- The fixed catch for the quarter-turn latch of a drone's cargo cover. The user should feel it click when locked.
- Datum: latch axis; y runs aft.
- The latch's tongue is 18 mm wide and 3 mm thick and reaches y = 23.5 when locked. It sweeps in sideways under the keeper. Both its flanks are ramps of 20°, starting 0.7 mm above its underside.
- A hatch edge lies at y = 10; the keeper may not project past it.
- Support: a post head from y = 26 to 44, 28 mm wide, with pilot holes for 2.9 mm tapping screws at x = ±8, y = 36. A shell ledge lies on top.
- Upward pull: about 50 N from suction on the cover at 20 m/s.
- Several openings a day, in rain and grit.
- 100 a year.

The aluminium tongue rubs wet grit across this piece at every opening, so the keeper is stainless steel 304 rather than aluminium or plastic. A flat plate does the job: it is cut by laser and tumbled, which takes off the edges that the tongue would catch.

The plate is 28 × 34 mm and 1.5 mm thick, and starts flush with the hatch edge. An 8 mm wide slot runs 15 mm in from that edge, to y = 25, just past the tongue's end. The tongue's ramps draw the cover down as it turns. At the end its crest rises 0.5 mm into the slot, and that is the click.

The tongue pulls the plate up, away from the post, so it bends about its screws, some 19.5 mm behind the middle of the contact. There 21.6 mm of width is left beside the holes: 50 N × 19.5 mm on a section modulus of 8.1 mm³ gives 120 MPa, below 304's yield of about 205 MPa. The two holes are a close 3.2 mm, so the slot stays where the tongue expects it.

CAD program (OpenSCAD, mm):

```openscad
// Latch keeper. The latch axis is at x = 0, y = 300; z = 0 is the underside, which the tongue meets.

$fn = 96;

HATCH = [[150, -305], [250, -262], [268, -205], [318, -165], [322, -40], [298, 100], [215, 160], [195, 235], [140, 310]];
KEEPER = [28, 34];
KEEPER_T = 1.5;
KEEPER_SLOT = [8, 15];
KEEPER_SCREWS = [[8, 336], [-8, 336]];
M3_CLOSE = 3.2;

hatch_end = HATCH[len(HATCH) - 1][1];


module rounded_rectangle(size, r) {
    offset(r = r)
        square([size[0] - 2 * r, size[1] - 2 * r], center = true);
}

module pierce(places, d) {
    for (p = places)
        translate(p)
            circle(d = d);
}


module keeper() {
    linear_extrude(height = KEEPER_T)
        difference() {
            translate([0, hatch_end + KEEPER[1] / 2])
                rounded_rectangle(KEEPER, 3);
            translate([0, hatch_end])
                rounded_rectangle([KEEPER_SLOT[0], 2 * KEEPER_SLOT[1]], 1.5);
            pierce(KEEPER_SCREWS, M3_CLOSE);
        }
}

keeper();
```
